One shaft carries everything that turns in a servo motor. Positions are from the mounting face, plus toward the load.

- Output: plain 32 k6, from +5 to +58, M12 centre thread.
- Seal lip on 35 mm, between -4 and +3, at 4,000 rpm.
- Front bearing, bore 35, from -7 to -24, fixed both ways.
- Magnet sleeve and two end rings, bore 38, from -44.5 to -187.85, shrunk on from the rear.
- Brake hub, bore 30, from -232.5 to -257.5, with an 8 x 7 x 20 key; 40 N m.
- Rear bearing, bore 25, from -264 to -279, fixed on the shaft.
- Encoder hub, bore 15, from -289 to -306, drawn on by an M5 screw.
- Load: 54 N m, and 1,000 N sideways at +31.5; the front bearing's middle is at -15.5.
- 500 a year.

Everything behind the front bearing goes on from the rear, so the diameters fall in that order: 38, 36, 30, 25 and 15 mm. A 43 mm collar stops the front bearing on one side and the first end ring on the other.

Strength is easy. The side load bends the shaft with 1,000 × 0.047 = 47 N m at the front bearing, about 11 MPa on 35 mm. The seal decides the steel: its track must be hard. I turn the shaft from pre-hardened 42CrMo4, induction harden the track, and grind the seats between centres. Each ground shoulder has a 2 mm relief for the wheel.

The rotor seat is 38.04 mm, which gives 0.04 mm of shrink. Circlip grooves hold both bearings and the brake hub. The 20-degree lead-in at the seal's step is too short to save the lip: it begins at 33.9 mm, on top of a bare face that rises from 32 mm. A free lip for a 35 mm shaft measures about 33.5 mm and would catch on that edge; the usual lead-in begins at 32 mm. The shoulder has to stay, as it stops the hub on the output end, so the seal must go on over a tapered fitting sleeve, 32.1 mm in the bore and 34 mm outside where it meets the step. The M5 thread in the tail also takes a guide bar at assembly.

The part in FreeCAD (millimetres):

```python
"""Shaft."""

import math
import FreeCAD as App
import Part
from FreeCAD import Vector

THREADS = {3: (0.5, 2.5), 4: (0.7, 3.3), 5: (0.8, 4.2), 6: (1, 5), 12: (1.75, 10.2)}  # pitch, tap drill
DRILL_POINT = 140
LEAD_IN = 0.5
FLANGE_T = 15
HOUSING_L = 246.5
X_HOUSING = -FLANGE_T
X_REAR = X_HOUSING - HOUSING_L
PILOT_H = 3.5
FRONT_BEARING = (35, 72, 17)
X_FRONT_BEARING = -7
X_COLLAR = X_FRONT_BEARING - FRONT_BEARING[2]
STACKS, STACK_L = 3, 44.45
CORE_L = STACKS * STACK_L
X_CORE = -49.5
ROTOR_SEAT = 38
RING_T = 5
BRAKE_FLANGE = 6
BRAKE_BORE = 30
BRAKE_HUB_L = 25
BRAKE_KEY = (8, 7, 20, 4, 0.3)  # DIN 6885 A
DISC_FLOAT = 2  # the spline runs on so far behind the disc: tolerances and the body's growth take 0.5
X_HUB = X_REAR + BRAKE_FLANGE - DISC_FLOAT
WALL_T = 22.5
X_FLOOR = X_REAR - WALL_T
REAR_BEARING = (25, 52, 15)
X_REAR_BEARING = -264
X_SPRING = X_REAR_BEARING - REAR_BEARING[2]
BEARING_CAP_T = 5
X_ENCODER = X_FLOOR - BEARING_CAP_T
ENCODER_BORE = 15
ENCODER_SEAT = 17
X_TIP, X_SHOULDER, X_END = 58, PILOT_H + 1.5, X_ENCODER - ENCODER_SEAT  # a hub with a 1.5 chamfer stops 0.95 clear of the flange
TIP_CHAMFER, TIP_THREAD, TIP_TAPPED, TIP_CENTRE = 1.5, 12, 28, 16
END_THREAD, END_TAPPED, END_CENTRE = 5, 13, 7
RELIEF_W, RELIEF_DEEP = 2, 0.3
COLLAR_D = 43
FRONT_STEPS = [(35.01, X_COLLAR, X_SHOULDER, True), (32.01, X_SHOULDER, X_TIP, True)]
REAR_STEPS = [
    (ROTOR_SEAT + 0.04, X_CORE + RING_T, X_CORE - CORE_L - RING_T - 1, True),
    (36, X_CORE - CORE_L - RING_T - 1, X_HUB + BRAKE_HUB_L, False),
    (BRAKE_BORE - 0.02, X_HUB + BRAKE_HUB_L, X_REAR_BEARING, True),
    (25.01, X_REAR_BEARING, X_FLOOR, True),
    (ENCODER_BORE - 0.02, X_FLOOR, X_END, True),
]
SHAFT_CLIPS = {
    35: (33, 1.6, 1.5, 5.6, 3.9, 2.5, 5, 5, X_FRONT_BEARING),
    30: (28.6, 1.6, 1.5, 5, 3.5, 2, 4, 4.2, X_HUB - 1.5),
    25: (23.9, 1.3, 1.2, 4.4, 3, 2, 4, 4.2, X_SPRING - 1.2),
}
CLIP_GROOVES = [(c[0], c[8] + (c[2] - c[1]) / 2, c[1]) for c in SHAFT_CLIPS.values()]  # diameter, rear wall, width
X_BRAKE_KEY = X_HUB + BRAKE_HUB_L / 2


def half_section(points):
    """A face to revolve about Z, from (radius, z) points."""
    corners = [Vector(r, 0, z) for r, z in points]
    return Part.Face(Part.makePolygon(corners + corners[:1]))


def turned(points):
    """The solid of revolution about Z, from (radius, z) points."""
    return half_section(points).revolve(Vector(0, 0, 0), Vector(0, 0, 1), 360)


def drill_point(d):
    return d / 2 / math.tan(math.radians(DRILL_POINT / 2))


def drilled_depth(d, tapped):
    """Full diameter of the tap drill: three pitches past the thread."""
    return tapped + 3 * THREADS[d][0]


def tapped_hole(d, tapped):
    """A blind thread that runs down from z = 0."""
    core, deep = THREADS[d][1], drilled_depth(d, tapped)
    return turned([(0, 0), (d / 2, 0), (d / 2, -tapped), (core / 2, -tapped), (core / 2, -deep), (0, -deep - drill_point(core))])


SEAL_LEAD = (1.5, 0.55)  # 20 degrees, where rubber slides in


def step_outline(step, stock=0):
    """One step of the shaft from its shoulder to its lead-in; stock is left on a side for grinding."""
    d, start, end, ground = step
    r, way = d / 2 + stock * ground, math.copysign(1, end - start)
    long, high = {X_TIP: (TIP_CHAMFER, TIP_CHAMFER), X_SHOULDER: SEAL_LEAD}.get(end, (LEAD_IN, LEAD_IN))
    return [(r, start), (r, end - way * long * (1 + stock * ground / high)), (d / 2 - high, end)]


RELIEFS = [(d - 2 * RELIEF_DEEP, start if end > start else start - RELIEF_W, RELIEF_W) for d, start, end, ground in FRONT_STEPS + REAR_STEPS if ground]

front, rear = ([p for step in steps for p in step_outline(step)] for steps in (FRONT_STEPS, REAR_STEPS))
shaft = turned([(0, X_END), *rear[::-1], (COLLAR_D / 2, rear[0][1]), (COLLAR_D / 2, X_COLLAR), *front, (0, X_TIP)])
for d, z, wide in RELIEFS + CLIP_GROOVES:
    shaft = shaft.cut(turned([(d / 2, z), (COLLAR_D, z), (COLLAR_D, z + wide), (d / 2, z + wide)]))

wide, high, long, deep, _ = BRAKE_KEY
r, y = wide / 2, BRAKE_BORE / 2 - deep
low, top = X_BRAKE_KEY - (long - wide) / 2, X_BRAKE_KEY + (long - wide) / 2
keyway = Part.Wire([
    Part.LineSegment(Vector(-r, y, low), Vector(-r, y, top)).toShape(),
    Part.Arc(Vector(-r, y, top), Vector(0, y, top + r), Vector(r, y, top)).toShape(),
    Part.LineSegment(Vector(r, y, top), Vector(r, y, low)).toShape(),
    Part.Arc(Vector(r, y, low), Vector(0, y, low - r), Vector(-r, y, low)).toShape(),
])
shaft = shaft.cut(Part.Face(keyway).extrude(Vector(0, high, 0)))

for z, tilt, d, tapped, centre in ((X_TIP, 0, TIP_THREAD, TIP_TAPPED, TIP_CENTRE), (X_END, 180, END_THREAD, END_TAPPED, END_CENTRE)):
    place = App.Placement(Vector(0, 0, z), App.Rotation(Vector(1, 0, 0), tilt))
    cone_h = centre / 2 / math.tan(math.radians(30))
    for tool in (tapped_hole(d, tapped), Part.makeCone(0, centre / 2, cone_h, Vector(0, 0, -cone_h))):
        shaft = shaft.cut(tool.transformed(place.toMatrix()))

result = shaft.removeSplitter()
Part.show(result)
```
